A thruster giving 21.6 N fore and aft sits outside an underwater vehicle's frame, 318 mm from the centre plane, and this member carries its bracket. The thrust acts 21 mm above the member's axis. The member lies level across the aft faces of two uprights, 20 mm wide and slotted for M5 nuts, with axes at 92 and 225 mm from the centre plane. The bracket rests on top with M5 screws at 195 and 225 mm. On one side of the vehicle a tether saddle shares the top face, with screws at 92 and 116 mm. A hull cap reaching 80 mm from the centre plane must draw out aft past the inner end. Four a year, in fresh or salt water.

Bracket and saddle both need threads on the top face, at different places on each side. Slotted profile of 20 x 20 mm gives them through slot nuts, and makes one part serve both sides.

It is sawn from 6063-T6 to 153 mm, which takes it from 82 to 235 mm off the centre plane. The hull cap therefore passes with at least 2 mm to spare. A single bar across the stern would be stiffer, but would shut the cap in.

Two 5.5 mm holes, 10 mm from the ends, run fore and aft for long screws into the uprights' slots. The thrust acts 93 mm outside the outer upright, a moment of 2.0 N m. Over the 133 mm between screws that is 15 N at the inner one and 37 N at the outer. The thrust also acts 21 mm above the arm's axis, and tips the arm with 0.45 N m about an edge 10 mm from the screws, which adds up to 45 N. Even 82 N is little for an M5 screw, so one at each is plenty. The arm is anodised black.

The part in CadQuery (millimetres):

```python
"""Stern arm. Carries a stern thruster, and stops short of the hull so that the rear cap can pass.
Drawn on end: z runs outboard from the inner end, which lies 82 mm off the centre plane, and x, here named PORT, points aft on the vehicle."""

import cadquery as cq

BAR = 20
SLOT_W, SLOT_LIP, SLOT_ROOM, SLOT_DEEP, SLOT_KNEE, CORE_D = 6.2, 1.8, 11, 6.1, 3.4, 4.2
FRAME_W = 470
SIDE_X = (FRAME_W - BAR) / 2
KEEL_X = 92
CLEAR = {3: 3.4, 4: 4.5, 5: 5.5, 6: 6.6}

HALF = BAR / 2
SLOT_FLOOR = SLOT_ROOM / 2 - (SLOT_DEEP - SLOT_KNEE)
SLOT_SIDE = [(HALF, -HALF + 0.5), (HALF, -SLOT_W / 2), (HALF - SLOT_LIP, -SLOT_W / 2), (HALF - SLOT_LIP, -SLOT_ROOM / 2),
             (HALF - SLOT_KNEE, -SLOT_ROOM / 2), (HALF - SLOT_DEEP, -SLOT_FLOOR)]
PROFILE = [(round(c * u - s * v, 2), round(s * u + c * v, 2)) for c, s in ((1, 0), (0, 1), (-1, 0), (0, -1))
           for u, v in SLOT_SIDE + [(u, -v) for u, v in SLOT_SIDE[::-1]]]

STERN_ARM_L = SIDE_X - KEEL_X + BAR
STERN_ARM_HOLES = [(0, z) for z in (HALF, STERN_ARM_L - HALF)]

holes = cq.Workplane("YZ").pushPoints(STERN_ARM_HOLES).circle(CLEAR[5] / 2).extrude(BAR, both=True)

result = (
    cq.Workplane("XY")
    .polyline(PROFILE).close()
    .moveTo(0, 0).circle(CORE_D / 2)
    .extrude(STERN_ARM_L)
    .cut(holes)
)
```
